- Closes the top of a quadcopter's folding arm, over motor and gears.
- Datum: rotor axis at ground level; x outward, y left, z up.
- Upper rotor bush, 5 mm outside, 2.5 long: lower face z 25.6. It pushes up with 0.6 N; a 2.47 mm shaft passes through.
- Gear on the rotor axis: 14.7 mm across, z 23 to 25.1. Motor can: 8.5 mm across, axis x −8.55, top z 22.4; pushed sideways by about 1 N. Its pinion, 3.5 mm across, reaches z 26.
- Hinge axis x −45. A fixed disc, radius 6.7, z 22.6 to 25.2, has a tooth reaching radius 7.5, on a springy finger rooted 78° anticlockwise of it. In the arm's frame the tooth lies at 100° open, 190° or 220° folded. The arm must click at each, hardest when open.
- Four wires leave through the hinge. A rubber pad on the lower half, 3.2 by 5.2 mm at (−33.3, 0), top z 25.5, presses them against this part.
- Side light: a lens in the left wall, 13.5 mm long about x −29.5, z 22.5 to 23.7; its board, at (−25.9, 0), top z 21.1, must be kept down.
- Lower half: meets at z 22.5; screw sockets at (−33.3, ±3.5) and (−18.5, 0).
- Body slot's roof: z 27.2. A block of the body's lower shell, left of the hinge with its face at x −43, stops the open arm; it must bear on the lower half's tab alone.
- 200,000 a year.

Two jobs set the shape: holding the drive square and giving the hinge its click. ABS, moulded with a 1 mm wall and parted at the seam, does both in one piece.

The bush sits in eight flats below a 1.1 mm roof, which takes the lift. A low boss on the outside makes room for it. Four ribs reach down to the motor: their noses touch the can's side near its top, so the push of the teeth is met close to the mesh. Their heels stand 0.2 mm above the can and keep it from rising.

At the hinge, a round well clears the disc, and the tooth drops 0.6 mm into three notches in its wall. The open notch has an 80° flank, the folded ones 40°. All have a 13° ramp on the unfolding side, so the arm opens without locking. A gap in the well's wall passes the wires.

Three spigots locate the lower half and take its screws. Two lips in the pod locate it too. They reach radius 9.5 mm, because its wall curves in to 9.6 at their tips: at 9.8 they would foul it, and the lid wouldn't seat at the pod. Six holes and a slit over the motor let air through. The arm's top at z 26.9 clears the slot.

CAD program (build123d, mm):

```python
"""Arm top A."""

import functools
import math
from bisect import bisect
from itertools import accumulate
from build123d import *

SEAM = 22.5  # the arm halves meet at this height
PIVOT = -45  # fold axis along the arm
ARM_WALL = 1.0
DRAFT = 0.75  # bosses and core pins
FRONT = (0, 1)
REAR = (2, 3)
FOLDS = {FRONT: 90, REAR: 120}  # the front pods stop 22 further out, so that all four propellers stow side by side along the body
SHOULDER_END = -37
ENGRAVE = 0.3
POD_R, POD_TOP, POD_BOTTOM, POD_FULL = 11, 28.2, 17.5, 2.6
ARM_ROOT, ARM_HALF, ARM_TAPER = -43, 8.5, 0.08
ARM = [(x, ARM_HALF - ARM_TAPER * (x - ARM_ROOT), 18.5, 26.9, full) for x, full in ((ARM_ROOT, 4), (-34, 3.8), (-25, 3.5), (-17, 3.2))] + [(-12, 7, 18.3, 27.2, 2.9), (-8, 8.5, 18, 27.6, 2.7)]
POD_HOLES, POD_SLIT, POD_BOSS = [(-11.9, 4.7), (-8.5, 5.4), (-5.3, 6.6)], (-11, 6.5, 1), 29.2
MODULE = 0.3
PINION_TEETH = 9
GEAR_TEETH = 48
MOTOR_AT = -MODULE * (PINION_TEETH + GEAR_TEETH) / 2
MOTOR_D = 8.5
MOTOR_L = 20
MOTOR_Z = 2.4
BUSH_ID = 2.5
BUSH_OD = 5
BUSH_L = 2.5
BUSH_Z = (16.5, 25.6)
SLIP = 0.1
STEADY_ANGLES, STEADY_GRIP = (107, 148), 0.02  # ribs of the lid bear on the top of the motor's can, against the push of the teeth
CRUSH = 0.09
TAB_Z = (20.5, 25.3)
TAB_END = -37.3
TAB_RELIEF = 0.4  # the tab's upper half stands clear, so that only the lower shell's block takes the open stop
DRUM_R, DRUM_Z, WELL_R = 8.4, (18.9, 26), 6.9
DISC_TURN = -40
TOOTH_AT = 140
TOOTH_R, TOOTH_LAND = 7.5, 0.5
NOTCH_HOLD, NOTCH_PASS, NOTCH_RAMP = 80, 40, 13  # slopes that the tooth climbs: out of the open notch, folding on, and unfolding
CLAMP_X = -33.3
CLAMP = (3.2, 5.2, 3)
ARM_SCREWS, ARM_SCREW_Z, ARM_SPIGOT = [(CLAMP_X, 3.5), (CLAMP_X, -3.5), (-18.5, 0)], 19.8, 1.7
LENS_AT, LENS_L, LENS_H = -29.5, 13.5, 1.2
TENON_Y = (-2.45, -1.25)
LIGHT_AT = (-25.9, 0, 20.3)
LIGHT_BOARD = (9, 6, 0.8)
SMALL = (1.4, 1.1, 3.0)
SPIGOT = 0.8  # the pod's lips enter the lower half by this much; the screw spigots enter by ARM_SPIGOT


def arch(x, half, high, full, mid, lean):
    """Half a section across x, closed along the seam at height mid. full: 2 an ellipse, 6 nearly square."""
    turns = [k * math.pi / 400 for k in range(401)]
    rise = [abs(math.sin(t)) ** (2 / full) if 0 < k < 400 else 0 for k, t in enumerate(turns)]
    fine = [Vector(x, (half - lean * r) * math.copysign(abs(math.cos(t)) ** (2 / full), math.cos(t)), mid + high * r) for t, r in zip(turns, rise)]
    run, count = [0, *accumulate((b - a).length for a, b in zip(fine, fine[1:]))], 18
    spots = [(bisect(run, s := run[-1] * k / count) - 1, s) for k in range(1, count)]
    points = [fine[0], *(fine[i] + (fine[i + 1] - fine[i]) * ((s - run[i]) / (run[i + 1] - run[i])) for i, s in spots), fine[-1]]
    ways = [Vector(0, -lean, way * high).normalized() * (run[-1] / count) for way in (1, -1)]
    return Wire([Edge.make_spline(points, ways, parameters=list(range(count + 1)), scale=False), Edge.make_line(fine[-1], fine[0])])


def even(rows, count, sizes=4):
    """Rows at even steps, on curves that pass through the given ones and never overshoot them."""
    steps = [math.hypot(b[0] - a[0], max(abs(v - u) for u, v in zip(a[1:sizes], b[1:sizes]))) for a, b in zip(rows, rows[1:])]
    rates = [[(v - u) / h for u, v in zip(a, b)] for a, b, h in zip(rows, rows[1:], steps)]
    slopes = [rates[0], *([2 * p * q / (p + q) if p * q > 0 else 0 for p, q in zip(a, b)] for a, b in zip(rates, rates[1:])), rates[-1]]
    out = []
    for i in range(count):
        s, k = i * sum(steps) / (count - 1), 0
        while k < len(steps) - 1 and s > steps[k]:
            s, k = s - steps[k], k + 1
        t, h = s / steps[k], steps[k]
        out.append([(1 + 2 * t) * (1 - t) ** 2 * a + t * (1 - t) ** 2 * h * p + t * t * (3 - 2 * t) * b + t * t * (t - 1) * h * q for a, b, p, q in zip(rows[k], rows[k + 1], slopes[k], slopes[k + 1])])
    return out


def thinned(rows, wall):
    return [(x, half - wall, bottom + wall, top - wall, full) for x, half, bottom, top, full in rows]


def half_loft(rows, side, room=False, mid=SEAM, count=20):
    """What lies above (1) or below (-1) the seam of the body through these rows. A room runs past the seam."""
    base, sections = mid - side * room, []
    for x, half, bottom, top, full in even(rows, count):
        high = (top if side > 0 else bottom) - base
        sections.append(arch(x, half, high, full, base, min(abs(high) * math.tan(math.radians(2.5)), half / 4)))
    return Solid.make_loft(sections)


@functools.cache
def arm_skin(side, wall=0.0):
    """The arm and its round pod in one loft."""
    r, pod = POD_R - wall, []
    for angle in (-20, 0, 15, 30, 45, 58, 70, 82):
        s = math.sin(math.radians(angle))
        crown = (1 - abs(s) ** POD_FULL) ** (1 / POD_FULL)
        pod.append((r * s, r * math.cos(math.radians(angle)), SEAM - (SEAM - POD_BOTTOM - wall) * crown, SEAM + (POD_TOP - wall - SEAM) * crown, POD_FULL))
    return half_loft(thinned(ARM, wall) + pod, side, bool(wall), count=34)


def polar(r, angle, z=0):
    return Vector(r * math.cos(math.radians(angle)), r * math.sin(math.radians(angle)), z)


def slab(xs, ys, zs):
    return Solid.make_box(*(abs(b - a) for a, b in (xs, ys, zs)), Plane((min(xs), min(ys), min(zs))))


def slope(degrees):
    return math.tan(math.radians(degrees))


def rod(d, z0, z1, at=(0, 0)):
    return Solid.make_cylinder(d / 2, abs(z1 - z0), Plane((*at[:2], min(z0, z1))))


def peg(d, tip, root, at=(0, 0), draft=DRAFT):
    """A round boss or core pin, d across at the height tip, that thickens toward its root."""
    length = abs(tip - root)
    return Solid.make_cone(d / 2 + length * math.tan(math.radians(draft)), d / 2, length, Plane((*at[:2], root), z_dir=(0, 0, tip - root)))


def rib(xs, ys, tip, root, draft=0.6):
    """A rib that spans xs and ys at the height tip, and thickens toward its root."""
    (x0, x1), (y0, y1), grow = sorted(xs), sorted(ys), abs(tip - root) * math.tan(math.radians(draft))
    return Solid.make_loft([Wire.make_polygon([(x0 - g, y0 - g, z), (x1 + g, y0 - g, z), (x1 + g, y1 + g, z), (x0 - g, y1 + g, z)]) for g, z in ((grow, root), (0, tip))], ruled=True)


def sector(rs, zs, start, end):
    """A piece of a ring about z, between two angles."""
    face = Face(Wire.make_polygon([polar(r, start, z) for r, z in ((rs[0], zs[0]), (rs[1], zs[0]), (rs[1], zs[1]), (rs[0], zs[1]))]))
    return Solid.revolve(face, end - start, Axis.Z)


def prism(sides, flats, z0, z1):
    """A regular prism about z, with a flat toward +x."""
    with BuildPart() as part:
        with BuildSketch(Plane.XY.offset(z0)):
            RegularPolygon(flats / 2, sides, major_radius=False, rotation=180 / sides)
        extrude(amount=z1 - z0)
    return part.part


LENS_PLACE = Location((LENS_AT, ARM_HALF - ARM_TAPER * (LENS_AT - ARM_ROOT), SEAM), -math.degrees(math.atan(ARM_TAPER)))


def drum(side):
    """The round root of an arm half, with its share of the stop tab."""
    end, tab, stop = (DRUM_Z[1], TAB_Z[1], ARM_ROOT + TAB_RELIEF) if side > 0 else (DRUM_Z[0], TAB_Z[0], ARM_ROOT)
    with BuildPart() as part:
        add(peg(2 * DRUM_R - 0.1, end, SEAM, (PIVOT, 0)))
        fillet(part.edges().group_by(Axis.Z)[-1 if side > 0 else 0], 0.5)
        with BuildSketch(Plane.XY.offset(SEAM)):
            Polygon((stop, 7.3), (TAB_END, 7.3), (TAB_END, 10.2), (stop, 10.8), align=None)
        extrude(amount=tab - SEAM)
    return part.part


def wire_notch():
    return rib((PIVOT + 5, PIVOT + DRUM_R + 0.6), (-2, 2), 25.5, SEAM - 0.5, 3)


def bush_seat(z0, z1):
    """Eight flats grip a bush; the wall bends between them, and isn't stretched."""
    return prism(8, BUSH_OD - CRUSH, z0, z1)


def lens_notch():
    return slab((-LENS_L / 2 - 0.05, LENS_L / 2 + 0.05), (-1.6, 1), (-0.5, LENS_H)).moved(LENS_PLACE)


def detent_notch(fold, climb):
    """The notch that the disc's tooth lies in at this fold: a flank of the slope climb, and a long ramp on the side that drives the tooth toward its finger's root."""
    deep, clear, half = TOOTH_R + 0.05, WELL_R - 0.15, TOOTH_LAND / 2 + 0.02
    heel, run = -math.degrees(half / deep), math.degrees((deep - clear) / slope(NOTCH_RAMP) / WELL_R)
    with BuildPart() as part:
        with BuildSketch(Plane.XY.offset(SEAM)):
            with BuildLine():
                ramp = ThreePointArc(polar(deep, heel), polar((deep + clear) / 2, heel - run / 2), polar(clear, heel - run))
                Polyline(ramp @ 1, (0, 0), (clear - 0.2, half + (deep - clear + 0.2) / slope(climb)), (deep, half), ramp @ 0)
            make_face()
        extrude(amount=DRUM_Z[1] - SEAM + 1)
    return part.part.moved(Location((PIVOT, 0, 0), TOOTH_AT + DISC_TURN + fold))


def about_motor(shape, angles):
    return [shape.moved(Location((MOTOR_AT, 0, 0), side * angle)) for angle in angles for side in (1, -1)]


@functools.cache
def arm_top():
    bush, roof = BUSH_Z[1], 30
    can = MOTOR_D / 2 - STEADY_GRIP
    with BuildPart(Plane.XY, mode=Mode.PRIVATE) as steady:  # a rib over the motor's rim keeps it down, and its nose holds the can
        with BuildSketch(Plane.XZ):
            lid = MOTOR_Z + MOTOR_L + 0.2
            Polygon((3.5, roof), (3.6, lid), (can, lid), (can, SEAM - 1.3), (can + 0.3, SEAM - 1.8), (can + 1.2, SEAM - 1.8), (can + 1.3, lid), (can + 1.4, roof), align=None)
        extrude(amount=1, both=True)
        add(rib((0, 8), (-0.45, 0.45), SEAM - 1.8, roof), mode=Mode.INTERSECT)
    steadies = about_motor(steady.part, STEADY_ANGLES)
    lips = (58, -102)
    with BuildPart() as room:
        add(arm_skin(1, ARM_WALL))
        add(steadies, mode=Mode.SUBTRACT)
        add([peg(3.1, SEAM - 2, roof, at) for at in ARM_SCREWS], mode=Mode.SUBTRACT)
        add([rod(BUSH_OD + 2.6, bush, roof), peg(1.6, SEAM - 2, roof, LIGHT_AT), slab((SHOULDER_END, CLAMP_X + 1.9), (-2.8, 2.8), (SEAM + CLAMP[2], roof))], mode=Mode.SUBTRACT)
        add([sector((8.6, 10.6), (SEAM - 2, roof), a, a + 44) for a in lips], mode=Mode.SUBTRACT)
        add([rib((x - 0.6, x + 0.6), (TENON_Y[0] - 1.1, TENON_Y[0] - SLIP), SEAM - 2, roof).moved(LENS_PLACE * Pos(0, 0, -SEAM)) for x in (0, 5)], mode=Mode.SUBTRACT)  # behind the lens
    with BuildPart() as part:
        add(arm_skin(1))
        add(room.part, mode=Mode.SUBTRACT)
        add([drum(1), peg(6.4, POD_BOSS, POD_TOP - 0.9, draft=12)])
        # Spigots and lips that locate it on the base, the post that keeps the light board down, and the noses of the motor's ribs
        add([one.split(Plane.XY.offset(SEAM), Keep.BOTTOM) for one in steadies])
        add([peg(3.1, SEAM - ARM_SPIGOT, SEAM, at) for at in ARM_SCREWS] + [peg(1.6, LIGHT_AT[2] + LIGHT_BOARD[2] + 0.15, SEAM, LIGHT_AT)])
        add([sector((8.6, 9.5), (SEAM - SPIGOT, SEAM), a, a + 44) for a in lips])  # the base's wall curves in to radius 9.6 at their tips
        add([peg(SMALL[1] - 0.06, ARM_SCREW_Z + 5.5, SEAM - ARM_SPIGOT, at, 0.5) for at in ARM_SCREWS], mode=Mode.SUBTRACT)
        add([bush_seat(bush, bush + BUSH_L), rod(BUSH_ID + 0.6, bush, roof), Solid.make_cone(BUSH_OD / 2 + 0.3, BUSH_OD / 2 - 0.1, 0.4, Plane.XY.offset(bush))], mode=Mode.SUBTRACT)
        # The well of the pivot disc, with detent notches for open, for a front arm folded and for a rear arm folded
        add([peg(2 * WELL_R - 0.1, roof, SEAM, (PIVOT, 0), 0.5), wire_notch(), lens_notch()], mode=Mode.SUBTRACT)
        add([detent_notch(0, NOTCH_HOLD), *(detent_notch(fold, NOTCH_PASS) for fold in FOLDS.values())], mode=Mode.SUBTRACT)
        with BuildSketch(Plane.XY.offset(24)):  # air holes over the motor
            with Locations([(x, side * y) for x, y in POD_HOLES for side in (1, -1)]):
                Circle(0.65)
            with Locations((POD_SLIT[0], 0)):
                SlotOverall(*POD_SLIT[1:])
        extrude(amount=6, mode=Mode.SUBTRACT)
        with BuildSketch(Plane.XY.offset(ARM[0][3] - ENGRAVE)):  # thumb mark at the shoulder
            with Locations((SHOULDER_END + 1.8, 0)):
                SlotOverall(3, 1.2, rotation=90)
        extrude(amount=1, mode=Mode.SUBTRACT)
    return part.part


result = arm_top()
```
